This ring closes the lower end of a landing gear's shock strut and holds the seals in. Heights are from the cylinder's mouth, upward.

- The cylinder has a pocket 326 mm across and 35 mm deep. Its floor, outside a 268 mm bore, may be drilled and tapped.
- A seal carrier in that bore rests on the ring at 35 mm. At the 2 g limit, 336 bar pushes the carrier down.
- The piston, 229.9 mm in diameter, slides through.
- A scraper, 246 mm outside and 8 mm high, lies directly under the carrier.
- When the strut closes fully, the flat shoulder below the piston strikes the ring at the mouth. The piston meets that shoulder in a 12 mm fillet.
- Wet, gritty surroundings.
- Our lathe swings 280 mm.
- 40 a year.

The carrier's load comes first: 33.6 × π/4 × (268² − 230²) = 500 kN. Twenty-four M12 screws on a 296 mm circle share it at 21 kN each. But it lands about 20 mm inside that circle, and the ring's rim pries against the pocket's floor 13 mm outside it. That raises a screw's load to about 21 × (1 + 20/13) = 53 kN, against about 82 kN of proof load in class 12.9. A threaded gland nut would need a thread too large for the lathe.

The ring is 322 mm across and 35 mm thick, so it fills the pocket flush with the mouth. The screw heads sit in 13 mm counterbores, out of the way of the closing piston. Only the bearings should guide the piston, but the ring is centred only by its screws, whose 13.5 mm holes let it shift 0.75 mm. A bore of 231 mm could touch the piston, as its gap is just 0.55 mm a side. So the bore is 233 mm, for a gap of 1.55 mm, which leaves 0.8 mm for the play in the bearings.

On top, a recess 246 mm across and 8 mm deep takes the scraper, and the carrier shuts it in. Underneath, a recess 256 mm across and 12 mm deep swallows the piston's fillet. Without it, the fillet would jam in the bore before the shoulder landed.

It is milled from 7075-T6 and anodised.

The model, in CadQuery:

```python
"""Gland ring, drawn upside down: the cylinder's mouth is at z = 0, the seal carrier's end at z = -35."""

import cadquery as cq

HOLE_M12 = 13.5
M12_HEAD = (20, 13)
PISTON_D = 230
ROOT_R = 12
GLAND_D, GLAND_H, GLAND_R, GLAND_SCREWS = 322, 35, 148, 24
GLAND_BORE = 233  # clears the piston even when the ring shifts in its screw holes
WIPER_D = 246
WIPER_H = 8
ROOT_RECESS = PISTON_D + 2 * ROOT_R + 2

root_recess = cq.Workplane("XY").circle(ROOT_RECESS / 2).extrude(-ROOT_R)
wiper_seat = cq.Workplane("XY", origin=(0, 0, -GLAND_H)).circle(WIPER_D / 2).extrude(WIPER_H)

result = (
    cq.Workplane("XY")
    .circle(GLAND_D / 2)
    .circle(GLAND_BORE / 2)
    .extrude(-GLAND_H)
    .cut(root_recess)
    .cut(wiper_seat)  # the seal carrier shuts the scraper in
    .polarArray(GLAND_R, 180 / GLAND_SCREWS, 360, GLAND_SCREWS)
    .cboreHole(HOLE_M12, M12_HEAD[0], M12_HEAD[1])
)
```
